Wheel for a rail car that carries steel bars at 30 m/min over a floor with scale on it. Sizes along the axle are from the wheel's middle plane, outward positive.

- The axle is 80 mm above the rail.
- The rail's head spans −6 to +34. A groove for a flange lies inside it, from −6 to −41.
- The flange must guide the car with 2 mm of play to the rail.
- Shaft seat 50.05 mm, with a parallel key 14 x 9 x 56 that stands 3.5 mm out of the shaft.
- Spacer rings, 56 mm in diameter, touch the wheel at −35 and +35.
- Load up to 25 kN; drive torque up to 250 N m.
- Eight a year.

The axle height fixes the tread at 160 mm, and the spacers fix the hub's width at 70. The flange begins at −8, which gives the 2 mm of play. It is 190 mm in diameter, so it reaches 15 mm into the groove, and its inner face at −35 keeps 6 mm from the groove's other side. Its guiding face leans 6°.

I have it sand-cast in ductile iron, which stands the knocks of a dirty rail and needs only a simple round pattern. Hollows 22 mm deep on both sides leave a 26 mm web and a rim 16 mm thick at the face. They have 10° of draft and 6 mm fillets, so the pattern draws cleanly.

The hub is 78 mm in diameter, with 10 mm of iron left over the keyway. The key presses with 250/0.025 = 10 kN on 42 x 3.5 mm, or 68 N/mm². Tread and bore are turned in one chucking, so they run true, and the bore is a press fit on its seat.

The part in build123d (millimetres):

```python
"""Wheel."""

import math
from build123d import *

WHEEL_D, FLANGE_D, WHEEL_W, FLANGE_W, FLANGE_ANGLE = 160, 190, 70, 27, 6  # each flange runs 2 clear of its rail
WHEEL_HUB_D, WHEEL_RIM_D, WEB_T, WHEEL_DRAFT, WHEEL_FILLET, WHEEL_BORE = 78, 128, 26, 10, 6, 50
WHEEL_KEY = (14, 9, 56, 5.5, 3.8)
LEAD = 1  # lead-in chamfer
SIDES = (-1, 1)


def half_section(*corners):
    """The section of a turned piece, from its corners (diameter, z) or (diameter, z, chamfer)."""
    with BuildSketch(Plane.XZ) as section:
        Polygon(*[(d / 2, z) for d, z, *_ in corners], align=None)
        for d, z, *size in corners:
            if size:
                chamfer(section.vertices().sort_by_distance((d / 2, z, 0))[0], size[0])
    return section.sketch


def keyed_bore(key, d):
    """The outline of a bore with its keyway on the +x side."""
    with BuildSketch() as bore:
        Circle(d / 2)
        Rectangle(d / 2 + key[4], key[0], align=(Align.MIN, Align.CENTER))
    return bore.sketch


def wheel_recess(s, past=0):
    """The cast hollow between hub and rim, on side s; it runs out past the face."""
    depth = (WHEEL_W - WEB_T) / 2
    lean = lambda z: (z - WHEEL_W / 2) * math.tan(math.radians(WHEEL_DRAFT))
    low, high = WHEEL_W / 2 - depth, WHEEL_W / 2 + past
    with BuildSketch(Plane.XZ) as recess:
        Polygon(*[(r, s * z) for r, z in ((WHEEL_HUB_D / 2 - lean(high), high), (WHEEL_HUB_D / 2 - lean(low), low), (WHEEL_RIM_D / 2 + lean(low), low), (WHEEL_RIM_D / 2 + lean(high), high))][::s], align=None)
        fillet(recess.vertices().group_by(Axis.Y)[0 if s > 0 else -1], WHEEL_FILLET)
    return recess.sketch


half = WHEEL_W / 2
root = FLANGE_W - half
crest = root - (FLANGE_D - WHEEL_D) / 2 * math.tan(math.radians(FLANGE_ANGLE))
with BuildPart() as wheel:
    revolve(half_section((WHEEL_BORE, -half, LEAD), (FLANGE_D, -half, 2), (FLANGE_D, crest, 3), (WHEEL_D, root), (WHEEL_D, half, 2), (WHEEL_BORE, half, LEAD)), Axis.Z)
    for s in SIDES:
        revolve(wheel_recess(s), Axis.Z, mode=Mode.SUBTRACT)
    extrude(keyed_bore(WHEEL_KEY, WHEEL_BORE), WHEEL_W, both=True, mode=Mode.SUBTRACT)

result = wheel.part
```
